This block carries the ring and little fingers of a tendon-driven hand. x runs from the hand's middle to the little finger, y to the back, z from the wrist.

- Frame: deck at z = 65.2, M2.5 threads at (7.7, 10.3) and (17.5, 7.6), 2 mm dowel at (22.6, 8.5).
- Joint axes along x, through (8.75, 0, 82) and (26.25, 0, 78). Each finger is a fork with an 8.4 mm gap, clear out to 6.3 mm from the axis, turning 88° on a 4 mm bush. Open, it leans 9° forward, and its stop face lies 35° above +y, seen from the axis. Closed, two lugs in it stop on a face 5.9 mm from the axis that looks forward and 17° up. The ring finger's pin enters from -x, the little finger's from +x.
- Per joint: a 9 mm return spring, and a 6.4 × 2.4 mm sheave on a 2 × 6 pin, 4.1 in front of and 6.9 below the axis.
- A gear, 18 mm across, at y = 1, z = 59.7, x = 1.4 to 4.7.
- Front cover: M1.6 thread under the deck at (17.5, -4.9). Its top edge rises from z = 64.9 at the little finger's side to 69 at x = 0.
- The other two fingers' block ends at x = -0.125.

Each 0.8 mm rope pulls 59 N, or up to 850 N if that finger alone is forced open. No slides in tools. 3,000 yearly.

Two joints, two rope ways and a gear's room in one small piece call for a die casting. I use A380, parted so that an upper and a lower die form everything, then drill and ream the cross holes in a jig and nickel-plate it.

Each finger gets a tongue 7.5 mm wide at its axis, which leaves 0.45 mm a side in the fork, with a nose of 5.9 mm radius inside the fork's 6.3. A sloping face behind the nose stops the open finger, and the tongue's front face the closed one.

From above, the die forms the rope's slot and a spring pocket on the side where that finger's pin enters. From below, it forms a shaft up which the sheave goes to its axle, and the hollow for the gear. The axle's hole is 2 mm from the entry side until well into the far wall, which carries the pin's end, and 1.5 mm from there out, so the pin can be knocked out again.

Screw heads sit in wells between and behind the tongues. The two M2.5 heads stand 0.6 and 1 mm out of theirs, clear of the forks. The rope pulls the fingers down onto the deck, and one dowel and two screws keep the block in place.

The part in FreeCAD (millimetres):

```python
"""Knuckle block little."""

import math
import FreeCAD as App
import Part
from FreeCAD import Vector

DRAFT, SHUT_OFF = 2, 4  # of the die castings, and of a wall that runs out into faces on which the die's halves shut
PITCH = 17.5
FINGER_X = tuple((k - 1.5) * PITCH for k in range(4))  # index to little finger
KNUCKLE_Z = (78, 84, 82, 78)
OUTWARD = (-1, 1, -1, 1)  # the side of each knuckle that is open for its pin, and has its spring
TONGUE_W = 7.6
TONGUE_R = 5.9
TONGUE_FACE = 163  # the way that the front of a tongue on the palm faces
HEEL_ANGLE = 35  # a tongue's radial stop face
SLOT_W = 1.6
NOTCH_X, KNUCKLE_NOTCH_Z = 2.5, 2.2  # side and front sills of the spring's notch
POCKET_X, POCKET_PLAY = 1.3, 0.2  # the far wall of the spring's pocket, and the room round its coil
PIN_PRESS = 0.02
LEAD = 0.3
BUSH_D = 4
KNUCKLE_SPRING = (9, 0.55, 5, 115, -0.8)
LEG = 6.4
ROPE_D = 0.8
SHEAVE_D = 8 * ROPE_D
SHEAVE_W = 2.4
SHEAVE_PLAY = 0.15
GUIDE_D = 2
GUIDE_L = 6
WELL_D = 3.2
SEAM_Y = -0.8
PALM_ROWS = [(-2, 20.2, -10, 11, 2.7, 2.3), (0, 22, -10.8, 12, 2.8, 2.3), (5, 25.4, -12.6, 15, 3.1, 2.6),
             (12, 28.9, -14, 17.8, 3.7, 2.9), (20, 31.5, -14.5, 19, 4, 2.9),
             (30, 33.5, -14.4, 19.4, 4.1, 2.9), (45, 34.8, -14, 19.2, 4.1, 2.9), (56, 34.8, -13.3, 18.4, 4.1, 2.9),
             (65, 34.5, -11.4, 16.8, 4.2, 2.9), (72, 33.8, -10.1, 15.3, 4.2, 2.9)]
DECK_Z = 65.2  # where the knuckle blocks sit
CREST = [(-37, 64.9), (-30, 64.9, 30), (-4.5, 70, 55), (28, 64.9, 60), (37, 64.9)]
CREST_SCREWS = [(side * PITCH, -4.9) for side in (-1, 1)]  # sunk in the second and fourth valleys, into two lugs of the front cover
CREST_SEAT = 1.2
BLOCK_DRAFT, SEAM_GAP, BEVEL, TONGUE_RUN = 0.8, 0.25, 0.6, 4.2
SLOT_ENDS, SLOT_SILL_Y = (67.4, 71, 69.6, 68.2), -9.3
VALLEYS = (67.6, 3.2, 3.2), (68.8, 3.2, 4.4), (71.3, 4.4, 4.4), (68, 4.4, 3.8), (67.6, 3.2, 3.2)  # floor at the front, radii of its two corners
HEEL_Y, BLOCK_BACK = 6.9, ((7.5, 74), (18, 63))
KNUCKLE_GUIDE, KNOCK_OUT_D = (-4.1, -6.9), 1.5  # its hole is 2 wide on the side where the pin goes in
BLOCK_SCREWS, BLOCK_DOWEL, BLOCK_DOWEL_HOLE, BLOCK_SEAT = ((7.7, 10.3), (17.5, 7.6)), (22.6, 8.5), 3.2, 2
MODULE = 0.6
WHEEL_TEETH = 28
WHEEL_R = MODULE * (WHEEL_TEETH + 2) / 2
DRIVE_Y, FINGER_DRUM_Z = 1, 59.7
FINGERS = (2, 3)  # the knuckles on this block
X, Z = Vector(1, 0, 0), Vector(0, 0, 1)


def tan(angle):
    return math.tan(math.radians(angle))


def turned(point, angle, about=(0, 0)):
    """A point of a side view, turned toward the palm and set off from about."""
    c, s = math.cos(math.radians(angle)), math.sin(math.radians(angle))
    return about[0] + point[0] * c - point[1] * s, about[1] + point[0] * s + point[1] * c


def front_plane(y):
    """A plane with x and z as its axes, that faces the front."""
    return App.Placement(Vector(0, y, 0), App.Rotation(X, 90))


def side_plane(x):
    """A plane with y and z as its axes."""
    return App.Placement(Vector(x, 0, 0), App.Rotation(Vector(1, 1, 1), 120))


def outline(corners, plane):
    """A wire through corners (u, v) or (u, v, radius)."""
    turns = []
    for before, corner, after in zip(corners[-1:] + corners[:-1], corners, corners[1:] + corners[:1]):
        at = Vector(*corner[:2])
        if len(corner) == 2:
            turns.append([at])
            continue
        radius = corner[2]
        a = (Vector(*before[:2]) - at).normalize()
        b = (Vector(*after[:2]) - at).normalize()
        half = a.getAngle(b) / 2
        reach = radius / math.tan(half)
        middle = at + (a + b).normalize() * (radius / math.sin(half) - radius)
        turns.append([at + a * reach, middle, at + b * reach])
    edges = []
    for turn, following in zip(turns, turns[1:] + turns[:1]):
        if len(turn) == 3:
            edges.append(Part.Arc(*turn).toShape())
        edges.append(Part.LineSegment(turn[-1], following[0]).toShape())
    wire = Part.Wire(edges)
    wire.Placement = plane
    return wire


def drafted(low, high, depth, z, angle, radius=0):
    """A cast rectangular prism that narrows away from its plane at z, or widens at a negative angle."""
    ends = []
    for inset, level in ((0, z), (abs(depth) * tan(angle), z + depth)):
        x0, y0, x1, y1 = low[0] + inset, low[1] + inset, high[0] - inset, high[1] - inset
        corners = [(x0, y0), (x1, y0), (x1, y1), (x0, y1)]
        if radius:
            corners = [(x, y, radius - inset) for x, y in corners]
        ends.append(outline(corners, App.Placement(Vector(0, 0, level), App.Rotation())))
    return Part.makeLoft(ends, True, True)


def drilled(at, along, d, depth):
    """A blind hole that ends in the point of its drill."""
    return Part.makeCylinder(d / 2, depth, at, along).fuse(Part.makeCone(d / 2, 0, 0.3 * d, at + along * depth, along))


def lead_in(at, along, d):
    """The mouth of a hole, of 90 degrees."""
    r = d / 2 + LEAD + 1
    return Part.makeCone(r, 0, r, at - along, along)


def bow(low, high, crown, height, n_low, n_high, count):
    """Points and end directions of a half oval that stands on low and high, with draft at both feet."""
    fine = []
    for k in range(601):
        n, reach = (n_low, low - crown) if k < 300 else (n_high, high - crown)
        rise = math.sin(k * math.pi / 600) ** (2 / n) if 0 < k < 600 else 0
        lean = math.copysign(tan(DRAFT) * abs(height) * rise, reach)
        fine.append(Vector(crown + (reach - lean) * abs(math.cos(k * math.pi / 600)) ** (2 / n), height * rise, 0))
    run = [0]
    for a, b in zip(fine, fine[1:]):
        run.append(run[-1] + (b - a).Length)
    points = [fine[0]]
    for k in range(1, count):
        s = run[-1] * k / count
        i = max(j for j in range(600) if run[j] <= s)
        points.append(fine[i] + (fine[i + 1] - fine[i]) * ((s - run[i]) / (run[i + 1] - run[i])))
    points.append(fine[-1])
    return points, [Vector(tan(DRAFT), way * math.copysign(1, height), 0).normalize() * (run[-1] / count) for way in (1, -1)]


def spline(points, ways):
    """A smooth cubic curve through points at even parameters, with the given derivatives at its ends."""
    last = len(points) - 1
    slopes = [ways[0]] + [(b - a) * 0.5 for a, b in zip(points, points[2:])] + [ways[1]]
    for _ in range(40):
        for i in range(1, last):
            slopes[i] = ((points[i + 1] - points[i - 1]) * 3 - slopes[i - 1] - slopes[i + 1]) * 0.25
    third = 1 / 3
    poles = [points[0], points[0] + slopes[0] * third]
    for i in range(1, last):
        poles.append((points[i] + slopes[i] * third) * 2 - (points[i + 1] - slopes[i + 1] * third))
    poles += [points[last] - slopes[last] * third, points[last]]
    curve = Part.BSplineCurve()
    curve.buildFromPolesMultsKnots(poles, [4] + [1] * (last - 1) + [4], [float(i) for i in range(last + 1)], False, 3)
    return curve.toShape()


def between(rows, steps, s):
    """The row at s, on curves that pass through the given rows and never overshoot them."""
    rates = [[(v - u) / h for u, v in zip(a, b)] for a, b, h in zip(rows, rows[1:], steps)]
    slopes = [rates[0], *([2 * p * q / (p + q) if p * q > 0 else 0 for p, q in zip(a, b)] for a, b in zip(rates, rates[1:])), rates[-1]]
    k = 0
    while k < len(steps) - 1 and s > steps[k]:
        s, k = s - steps[k], k + 1
    t, h = s / steps[k], steps[k]
    return [(1 + 2 * t) * (1 - t) ** 2 * a + t * (1 - t) ** 2 * h * p + t * t * (3 - 2 * t) * b + t * t * (t - 1) * h * q
            for a, b, p, q in zip(rows[k], rows[k + 1], slopes[k], slopes[k + 1])]


def row_at(rows, z):
    return between(rows, [b[0] - a[0] for a, b in zip(rows, rows[1:])], z - rows[0][0])


def palm_section(z, half, front, back, n_front, n_back):
    edges = []
    for y, n in ((front, n_front), (back, n_back)):
        points, ways = bow(-half, half, 0, y - SEAM_Y, n, n, 22)
        edges.append(spline([Vector(p.x, SEAM_Y + p.y, z) for p in points], ways))
    return Part.Wire(edges)


def spring_pocket(z, spring, front, sill):
    """Corners of the room for a return spring in a tongue whose pivot lies at z, with the slot of the fixed leg."""
    r = spring[0] / 2 + POCKET_PLAY
    low, high = (spring[0] / 2, z - LEG - 0.4), (spring[0] / 2, z + 9)
    return [(front, z + sill), (-r, z + sill), (-r, z - 1.5), (0.8 - r, z - 3.1), (-2.2, z - r), (low[0] - 1.5, z - r), (low[0] - 1.5, low[1]), low, high, (front, high[1])]


SHEAVE_ROOM_R, SHEAVE_ROOM_X = SHEAVE_D / 2 + POCKET_PLAY, SHEAVE_W / 2 + SHEAVE_PLAY


def tongue_profile(pivot_z):
    """Corners of a tongue on the palm, from the top of its front face over the nose to the stop face, and the nose's middle."""
    on = lambda r, angle: turned((r, 0), angle, (0, pivot_z))
    stop = HEEL_ANGLE - 1  # the fork's stop face has draft, and meets this one at its edges
    return on(TONGUE_R, TONGUE_FACE), on(TONGUE_R, 90), on(TONGUE_R, stop), on(HEEL_Y / math.cos(math.radians(stop)), stop)


def knuckle_section(x, z):
    touch, nose, root, heel = tongue_profile(z)
    toe = (touch[0] + (touch[1] - 63) * tan(TONGUE_FACE), 63)
    toe, touch, nose, root, heel, *back = [Vector(x, *p) for p in (toe, touch, nose, root, heel, *BLOCK_BACK)]
    edges = [Part.LineSegment(toe, touch).toShape(), Part.Arc(touch, nose, root).toShape()]
    corners = [root, heel, *back, toe]
    edges += [Part.LineSegment(a, b).toShape() for a, b in zip(corners, corners[1:])]
    return Part.Wire(edges)


def valley(k):
    """The room beside the tongues, open to the front and the back."""
    floor, r_left, r_right = VALLEYS[k]
    wall = lambda i, z: TONGUE_W / 2 - 0.05 - (z - KNUCKLE_Z[i]) * tan(BLOCK_DRAFT)
    left = [(-42, floor), (-42, 95)] if k == 0 else [(FINGER_X[k - 1] + wall(k - 1, floor), floor, r_left), (FINGER_X[k - 1] + wall(k - 1, 95), 95)]
    right = [(42, 95), (42, floor)] if k == 4 else [(FINGER_X[k] - wall(k, 95), 95), (FINGER_X[k] - wall(k, floor), floor, r_right)]
    way = Vector(0, 1, 0.14 if k in (0, 4) else 0.06)
    return Part.Face(outline(left + right, front_plane(-10))).translated(way * -6).extrude(way * 36)


def sunk(corners, x0, x1, z):
    """A room that a blade of the upper die forms: true to size at z, and wider above."""
    lean = tan(BLOCK_DRAFT)
    sides = []
    for (u0, v0), (u1, v1) in zip(corners, corners[1:] + corners[:1]):
        out = math.copysign(lean, v1 - v0) if u0 == u1 else 0  # only upright walls have draft
        sides.append((u0 + out * (v0 - z), v0, u1 + out * (v1 - z), v1))
    profile = []
    for (a, b, c, d), (e, f, g, h) in zip(sides[-1:] + sides[:-1], sides):
        t = ((e - a) * (h - f) - (f - b) * (g - e)) / ((c - a) * (h - f) - (d - b) * (g - e))
        profile.append((a + t * (c - a), b + t * (d - b)))
    room = Part.Face(outline(profile, side_plane(x0 - 5))).extrude(X * (x1 - x0 + 10))
    low, high = (60 - z) * lean, (100 - z) * lean
    blade = outline([(x0 - low, 60), (x1 + low, 60), (x1 + high, 100), (x0 - high, 100)], front_plane(-20))
    return room.common(Part.Face(blade).extrude(Vector(0, 40, 0)))


def middle_normal(face):
    u0, u1, v0, v1 = face.ParameterRange
    return face.normalAt((u0 + u1) / 2, (v0 + v1) / 2)


def knuckle_row():
    """Both knuckle blocks as one body."""
    deck = row_at(PALM_ROWS, DECK_Z)
    pieces = []
    for k, (x, z) in enumerate(zip(FINGER_X, KNUCKLE_Z)):
        pieces.append(Part.makeLoft([knuckle_section(x + run, z) for run in (-TONGUE_RUN if k else -14, TONGUE_RUN if k < 3 else 14)], True, True))
        if k < 3:  # the blend to the next tongue
            pieces.append(Part.makeLoft([knuckle_section(x + TONGUE_RUN + (PITCH - 2 * TONGUE_RUN) * t, z + (KNUCKLE_Z[k + 1] - z) * t * t * (3 - 2 * t))
                                         for t in (0, 0.2, 0.4, 0.6, 0.8, 1)], True, False))
    row = pieces[0].multiFuse(pieces[1:])
    row = row.common(Part.makeLoft([palm_section(*deck), palm_section(DECK_Z + 27, deck[1] - 3.5, deck[2] + 0.9, deck[3] - 3.5, *deck[4:])], True, True))
    for k in range(5):
        row = row.cut(valley(k))
    troughs = [f for f in row.Faces if isinstance(f.Surface, (Part.Plane, Part.SurfaceOfExtrusion))
               and abs(middle_normal(f).y) < 0.2 and f.CenterOfMass.z > DECK_Z + 1]
    edges = [e for f in troughs for e in f.Edges]
    rims = [e for e in edges if sum(1 for other in edges if e.isSame(other)) == 1
            and (e.CenterOfMass.y < 2 or abs(e.CenterOfMass.x) > FINGER_X[-1])]
    return row.makeChamfer(BEVEL, rims)


def sheave_shaft(k):
    """A knuckle's sheave goes up this shaft to its axle, and the rope runs in it. The blade of the rope's slot shuts on its front."""
    x, y, z = FINGER_X[k], KNUCKLE_GUIDE[0], KNUCKLE_Z[k] + KNUCKLE_GUIDE[1]
    back, crown, front = (turned((SHEAVE_ROOM_R, 0), angle, (y, z)) for angle in (DRAFT, 90, 180 - SHUT_OFF))
    feet = [(u + (v - DECK_Z + 1) * tan(lean), DECK_Z - 1) for (u, v), lean in ((front, -SHUT_OFF), (back, DRAFT))]
    back, crown, front, *feet = [Vector(x - 3, *p) for p in (back, crown, front, *feet)]
    corners = [front, *feet, back]
    edges = [Part.Arc(back, crown, front).toShape()]
    edges += [Part.LineSegment(a, b).toShape() for a, b in zip(corners, corners[1:])]
    shaft = Part.Face(Part.Wire(edges)).extrude(X * 6)
    return shaft.common(drafted((x - SHEAVE_ROOM_X, -12), (x + SHEAVE_ROOM_X, 3), -25, z + SHEAVE_ROOM_R + 0.1, -0.6))


def block_underside():
    """What the lower die forms in a block: the room of the front cover's top edge, the room of the gear, and the shafts and hollows under the tongues."""
    under_crest = [(-37, 60), *[(c[0], c[1] + SEAM_GAP, *c[2:]) for c in CREST], (37, 60)]
    crest = Part.Face(outline(under_crest, front_plane(-18))).extrude(Vector(0, 12, 0))
    wheel = Part.makeCylinder(WHEEL_R + 0.5, 9, Vector(-3, DRIVE_Y, FINGER_DRUM_Z), X)
    rooms = [crest.common(drafted((-36, -17), (36, -6.7), 10, 62, SHUT_OFF)),
             wheel.common(drafted((-2, -12), (5.6, 13), 10, DECK_Z - 2, SHUT_OFF))]
    for k in FINGERS:
        x, top = FINGER_X[k], KNUCKLE_Z[k] - LEG - 2
        rooms += [sheave_shaft(k), drafted((x - 2.1, 0.8), (x + 2.1, 6.2), top - DECK_Z + 1, DECK_Z - 1, 3, radius=1)]
    return rooms


def block_outside():
    """What the upper die forms."""
    block = knuckle_row().common(drafted((SEAM_GAP / 2, -20), (45, 25), 35, DECK_Z - 1, 0.6))
    for k in FINGERS:
        x, z, end, out = FINGER_X[k], KNUCKLE_Z[k], SLOT_ENDS[k], OUTWARD[k]
        slot = [(-14, end), (SLOT_SILL_Y, end), (-7.8, end - 2.6), (-2.6, end - 2.6), (-2.6, z + 8), (-14, z + 8)]
        half = SLOT_W / 2 - 0.05
        block = block.cut(sunk(slot, x - half, x + half, z - LEG))
        pocket = spring_pocket(z, KNUCKLE_SPRING, -14, KNUCKLE_NOTCH_Z)
        x0, x1 = sorted((x - out * POCKET_X, x + out * NOTCH_X))
        block = block.cut(sunk(pocket, x0, x1, z - LEG))
    for places, d, seat in ((BLOCK_SCREWS, 4.8, BLOCK_SEAT), ([CREST_SCREWS[1]], WELL_D, CREST_SEAT)):
        for x, y in places:
            block = block.cut(Part.makeCone(d / 2, d / 2 + 25 * tan(BLOCK_DRAFT), 25, Vector(x, y, DECK_Z + seat)))
    return block


KNUCKLE_GUIDE_HOLE = TONGUE_W / 2 + GUIDE_L / 2 + 0.2  # the pin stops where the reamer ends, 0.5 short of this

block = block_outside()
for room in block_underside():
    block = block.cut(room)
for k in FINGERS:
    x, z, inward = FINGER_X[k] + OUTWARD[k] * TONGUE_W / 2, KNUCKLE_Z[k], Vector(-OUTWARD[k], 0, 0)
    across, guide = FINGER_X[k] - 6, (KNUCKLE_GUIDE[0], z + KNUCKLE_GUIDE[1])
    block = block.cut(Part.makeCylinder(BUSH_D / 2, 12, Vector(across, 0, z), X))
    block = block.cut(lead_in(Vector(x, 0, z), inward, BUSH_D))
    block = block.cut(Part.makeCylinder(KNOCK_OUT_D / 2, 12, Vector(across, *guide), X))
    block = block.cut(drilled(Vector(x + 2 * OUTWARD[k], *guide), inward, GUIDE_D - PIN_PRESS, KNUCKLE_GUIDE_HOLE + 2))
for x, y in BLOCK_SCREWS:
    block = block.cut(Part.makeCylinder(2.7 / 2, 4, Vector(x, y, DECK_Z - 1)))
block = block.cut(Part.makeCylinder(1.8 / 2, 4, Vector(*CREST_SCREWS[1], DECK_Z - 1)))
dowel_at = Vector(*BLOCK_DOWEL, DECK_Z)
block = block.cut(drilled(dowel_at, Z, GUIDE_D + PIN_PRESS, BLOCK_DOWEL_HOLE))
block = block.cut(lead_in(dowel_at, Z, GUIDE_D + PIN_PRESS))

result = block.removeSplitter()
Part.show(result)
```
